We need 840 of these a year. Two of them, one on each side of a 7 mm float, make a fin on a swimming robot's round hull.

Measure x from the hull's middle and height from its axis.
- Hull: Ø78, 100 mm long. It takes M2.5 screws at x = ±45, 16° round from the fin's mid-plane.
- Spacers between the plates take M2.5 screws at x = ±51, height 47, and at x = 0, height 61. The middle one carries a Ø30 wheel, which must stand proud of the fin.
- Beyond the hull's ends lie rings of Ø81.
- The next hull's fins may reach a plane that cuts the axis at x = 92.5 and leans 24° toward us.

On land a fin sees up to 13 N sideways at height 76. It works in fresh water and gets handled. One part should serve both sides.

A flat blade with a foot on the hull is one laser cut and one bend, with no tooling. I take 0.91 mm 5052-H32, which bends round a 1 mm radius and stands fresh water once anodised.

The outline is an R88 arc with its crest at 70 mm, so the wheel stands 6 mm proud. Its tips reach x = ±63, with their underside at height 42, which clears the end rings by 1.5 mm and stays behind the next fin's plane. They are rounded for handling.

The foot lies tangent to the hull at 16° and, with its bend, is 99.4 mm long. The end rings butt on the hull and stand higher than the foot, so a foot of the full 100 mm would have no play: cut 0.1 mm long, it would hold a ring off the hull. This one has 0.3 mm at each end. Its Ø3.2 holes give the bend some tolerance. The side force pulls one plate with 13 × 35 / 7.9 = 58 N. That bends the foot over 6.8 mm: about 29 MPa if spread over its length, more near the screws, against a yield of about 190.

The plate is symmetrical end to end, so the same piece turned round makes the other side. It also has two Ø16 windows and two Ø3 holes. The windows' centres are at height 52.5, which leaves 3.5 mm to the start of the bend, where 2.5 × 0.91 + 1 = 3.3 mm is the usual least. At height 51 they would come within 2.0 mm, and bending could pull their edges out of shape.

The part in OpenSCAD (millimetres):

```openscad
// Fin plate.

$fn = 96;
eps = 0.01;

SHELL_D = 78;
SHELL_L = 100;
PLATE_T = 0.91;
CORE_T = 7;
FIN_CREST = 70;
FIN_ARC_R = 88;
FIN_UNDER = 42;
FIN_TIP_R = 1;
FOOT_ANGLE = 16;
FOOT_X = 45;
FOOT_OVER = 3.8;
FOOT_BEND_R = 1;
FOOT_HOLE_D = 3.2;
FOOT_PLAY = 0.3;  // the play is at each end, between the rings
WINDOW_D = 16;
WINDOW_X = 14.5;
WINDOW_Z = 52.5;  // high enough to keep their shape when the foot is bent
SPARE_D = 3;
SPARE_X = 30;
SPARE_Z = 57;
TIP_X = 51;
TIP_Z = 47;
AXLE_Z = 61;
FIN_POSTS = [[-TIP_X, TIP_Z], [0, AXLE_Z], [TIP_X, TIP_Z]];
M25_CLEAR = 2.9;

// The centre of the foot's bend (y, z), and the foot's flat length from the bend to its screws.
y = CORE_T / 2 + PLATE_T + FOOT_BEND_R;
z = (SHELL_D / 2 + PLATE_T + FOOT_BEND_R - y * sin(FOOT_ANGLE)) / cos(FOOT_ANGLE);
to_screws = z * sin(FOOT_ANGLE) - y * cos(FOOT_ANGLE);

function polar(radius, angle) = radius * [cos(angle), sin(angle)];

// The arch of a fin, with tips that overhang the rings at the hull's ends, down to the height root.
module fin_outline(root) {
    half = SHELL_L / 2 - FOOT_PLAY;
    offset(r = FIN_TIP_R) offset(delta = -FIN_TIP_R)
        intersection() {
            translate([0, FIN_CREST - FIN_ARC_R]) circle(FIN_ARC_R, $fn = 720);
            translate([-FIN_ARC_R, FIN_UNDER]) square([2 * FIN_ARC_R, FIN_ARC_R]);
        }
    translate([-half, root]) square([2 * half, FIN_UNDER + 1 - root]);
}

// The bent sheet from the side: upright, bend and foot.
module sheet_profile() {
    centre = [y, z];
    along = polar(to_screws + FOOT_OVER, -FOOT_ANGLE);
    bend = 90 - FOOT_ANGLE;
    steps = 24;
    under = [for (i = [0:steps]) centre + polar(FOOT_BEND_R + PLATE_T, 180 + bend * i / steps)];
    over = [for (i = [steps:-1:0]) centre + polar(FOOT_BEND_R, 180 + bend * i / steps)];
    polygon(concat(
        [[CORE_T / 2, FIN_CREST + 1]],
        under,
        [under[steps] + along, over[0] + along],
        over,
        [[CORE_T / 2 + PLATE_T, FIN_CREST + 1]]
    ));
}

module holes() {
    for (x = [-WINDOW_X, WINDOW_X]) translate([x, WINDOW_Z]) circle(d = WINDOW_D);
    for (x = [-SPARE_X, SPARE_X]) translate([x, SPARE_Z]) circle(d = SPARE_D);
    for (p = FIN_POSTS) translate(p) circle(d = M25_CLEAR);
}

difference() {
    intersection() {
        rotate([90, 0, 90])
            linear_extrude(2 * FIN_ARC_R, center = true) sheet_profile();
        translate([0, SHELL_D / 2, 0]) rotate([90, 0, 0])
            linear_extrude(SHELL_D / 2) difference() {
                fin_outline(0);
                holes();
            }
    }
    for (x = [-FOOT_X, FOOT_X])
        rotate([-FOOT_ANGLE, 0, 0]) translate([x, 0, SHELL_D / 2 - eps])
            cylinder(d = FOOT_HOLE_D, h = PLATE_T + 2 * eps);
}
```
